- Closes the hole through which balls are fed into a slewing bearing's inner ring, and completes the raceway there.
- Datum: axis of the cross pin, with x pointing outward from the ring's centre, 182.5 away.
- Hole: 28 mm, along x, open to the ring's bore at x = -17.5. Nothing may stand into the bore.
- Pin: 10 mm m6 dowel, parallel to the ring's axis.
- Raceway at the hole: two arcs of 13 mm radius, their centres 0.33 to either side of mid-height. It is turned about an axis at x = -202.5, with its floor at x = 14.5. This is a dip of 0.3 mm, so 25 mm balls roll past without pressing.
- Grease inside, rain and washing outside.
- Must come out again for service, from the bore side.
- 1,500 a year.

No ball presses on this piece, so it needs no hardening. It is turned from 42CrMo4 bar and left soft.

The diameter is 27.96, a close sliding fit in the 28 mm hole. The plug is 38 mm long, from flush with the bore to past the raceway's floor. Its tip is grooved about the same offset axis as the dip, so the balls meet no step.

The cross hole is reamed to 9.98, which makes the m6 dowel tight and fixes the plug in depth and in rotation.

An O-ring groove, 3 wide and 1.6 deep measured from the hole's wall, lies 6 mm from the back. It squeezes a 2 mm cord by 20%. An M6 thread, 7 deep, in the back face takes a puller screw; 3.5 mm of steel remains between its drilled end and the pin hole.

The model, in OpenSCAD:

```openscad
// Filling plug. Closes the hole that the balls go in by; its grooved tip is flush with the raceway's dip. The origin is on its pin.

$fn = 96;
eps = 0.01;

BORE_D = 330;
FIXED_PCD = 365;
M6_PITCH = 1;
M6_CORE = 5;
TRACK_D = 420;
BALL_D = 25;
GROOVE_R = 13;
BALL_PLAY = 0.03;
ARCH = (GROOVE_R - BALL_D / 2 - BALL_PLAY) * cos(45);
PLUG_D = 28;
PLUG_L = 38;
PLUG_PLAY = 0.04;
PULL_TAP = 7;
// at the plug the raceway stays soft and dips, about an offset axis, so that the balls pass it unloaded
DIP = 0.3;
DIP_OFFSET = 20;
PLUG_BACK = (BORE_D - FIXED_PCD) / 2;
PLUG_GLAND_X = PLUG_BACK + 6;
PIN_TIGHT = 9.98;
GLAND_H = 1.6;
GLAND_W = 3;
PLUG_GLAND_D = PLUG_D - 2 * GLAND_H;
DIP_ANGLE = 10;  // the stretch of raceway that spans the plug

module band(bore, outside, width) {
    rotate_extrude()
        translate([bore / 2, -width / 2])
            square([(outside - bore) / 2, width]);
}

// A blind tapped hole, up from the origin.
module tapped(size, core, pitch, depth) {
    translate([0, 0, -eps]) {
        cylinder(d = core, h = depth + 2 * pitch + eps);
        cylinder(d = size, h = depth + eps);
    }
}

// Gothic-arch groove that touches the balls at 45 degrees.
module raceway(track_r) {
    rotate([0, 0, -DIP_ANGLE / 2])
        rotate_extrude(angle = DIP_ANGLE, $fn = 720)
            intersection() {
                translate([track_r + ARCH, ARCH]) circle(GROOVE_R, $fn = 180);
                translate([track_r + ARCH, -ARCH]) circle(GROOVE_R, $fn = 180);
            }
}

// Deepest on +x.
module raceway_dip() {
    translate([-DIP_OFFSET, 0, 0])
        raceway(TRACK_D / 2 + DIP_OFFSET - DIP);
}

difference() {
    translate([PLUG_BACK, 0, 0])
        rotate([0, 90, 0])
            cylinder(d = PLUG_D - PLUG_PLAY, h = PLUG_L);
    translate([-FIXED_PCD / 2, 0, 0])
        raceway_dip();
    cylinder(d = PIN_TIGHT, h = 2 * PLUG_D, center = true);
    translate([PLUG_GLAND_X, 0, 0])
        rotate([0, 90, 0])
            band(PLUG_GLAND_D, PLUG_D, GLAND_W);
    translate([PLUG_BACK, 0, 0])
        rotate([0, 90, 0])
            tapped(6, M6_CORE, M6_PITCH, PULL_TAP);
}
```
